Each of the two parallel arms that hold a satellite's solar panel ends in a hinge. Needed: the piece that closes the arm's tube and carries the fixed hinge leaf.

Distances run along the arm from the tube's square end.

- Tube: 69.85 mm outside, 1.6 mm wall, welded on.
- Hinge leaf: lies on a plane 30 mm from the tube's axis, held by M5 screws at 49 and 69 mm. Its strip is 28 mm wide and starts at 39 mm.
- Hinge axis: at 125 mm, 46 mm from the tube's axis. The moving side begins at 145 mm.
- A cross tube, 57.15 mm in diameter, is welded to the side at 70 mm, parallel to the leaf's plane.
- Both arms' hinges must share one axis after welding.
- Load: about 100 N at launch and 1.1 N m from the hinge spring.
- Four a year.

The hinge seat has to be true after two welds, so the piece is turned first and the seat is milled and tapped on the finished frame. It is 6061-T6, which welds to the arm.

A 12 mm spigot, 0.05 mm under the tube's bore radius, centres it for welding. Behind the spigot it is hollow, with a wall of about 4.7 mm. From 29 mm to its end at 105 mm it is solid. The cross tube is welded there, and the M5 threads go 13 mm deep.

The flat runs from 35 mm to the end. Cut 30 mm from the axis, it is 35.8 mm wide, which holds the 28 mm strip. A 100 N pull at the hinge axis levers on the strip's end at 39 mm and puts at most 100 × 86 / 30 = 290 N on the nearer screw.

The solid end brings each piece to about 0.85 kg. That is the price of a stiff seat, and boring it out is the obvious saving.

The model, in build123d:

```python
"""Arm end."""

from functools import cache
from build123d import *

TUBE_WALL = 1.6
WIDE_HINGE_R = 1475
WIDE_SEAT = 30
ARM_D = 69.85
ARM_END_R = 1350
SPIGOT = 12
SHORT_LEAF = (56, 76)
PLUG_BACK, PLUG_FLAT = 20, 90  # from the hinge axis back to this piece's end, and to the start of its flat
PITCH = {3: 0.5, 4: 0.7, 5: 0.8, 6: 1.0, 8: 1.25, 10: 1.5, 16: 2.0}
X = Vector(1, 0, 0)
Z = Vector(0, 0, 1)
UP = (Align.CENTER, Align.CENTER, Align.MIN)
CUT = Mode.SUBTRACT


def facing(point, way, x_dir=None):
    """The place at a point whose z axis runs along way."""
    return Plane(origin=point, z_dir=way, x_dir=x_dir).location


def block(x0, x1, y0, y1, z0, z1, mode=Mode.ADD):
    with Locations(((x0 + x1) / 2, (y0 + y1) / 2, (z0 + z1) / 2)):
        Box(abs(x1 - x0), abs(y1 - y0), abs(z1 - z0), mode=mode)


def peg(d, length, points, way=Z, mode=Mode.ADD):
    with Locations(*[facing(p, way) for p in points]):
        Cylinder(d / 2, length, align=UP, mode=mode)


def drill(d, depth, points, way=-Z):
    peg(d, depth, points, way, CUT)


def tap(d, depth, points, way=-Z):
    """A blind tapped hole, with its core three pitches deeper."""
    drill(d, depth, points, way)
    drill(d - PITCH[d], depth + 3 * PITCH[d], points, way)


def turn(*profile, mode=Mode.ADD):
    """Revolves corners (radius, z) about z."""
    with BuildSketch(Plane.XZ, mode=Mode.PRIVATE) as section:
        Polygon(*profile, align=None)
    revolve(section.sketch, Axis.Z, mode=mode)


ARM_END_L = WIDE_HINGE_R - PLUG_BACK - ARM_END_R
ARM_HOLES = [WIDE_HINGE_R - x - ARM_END_R for x in SHORT_LEAF]
ARM_FLAT = WIDE_HINGE_R - PLUG_FLAT - ARM_END_R


@cache
def make_arm_end():
    """Turned about z; the hinge's seat faces +x."""
    r, inside = ARM_D / 2, ARM_D / 2 - TUBE_WALL - 0.05
    with BuildPart() as end:
        turn((inside - 3, -SPIGOT), (inside - 1, -SPIGOT), (inside, 1 - SPIGOT), (inside, 0), (r, 0), (r, ARM_END_L - 3), (r - 3, ARM_END_L), (0, ARM_END_L), (0, ARM_FLAT - 6), (inside - 3, ARM_FLAT - 6))
        block(WIDE_SEAT, r, -r, r, ARM_FLAT, ARM_END_L, CUT)
        tap(5, 13, [(WIDE_SEAT, 0, z) for z in ARM_HOLES], -X)
    return end.part


result = make_arm_end()
```
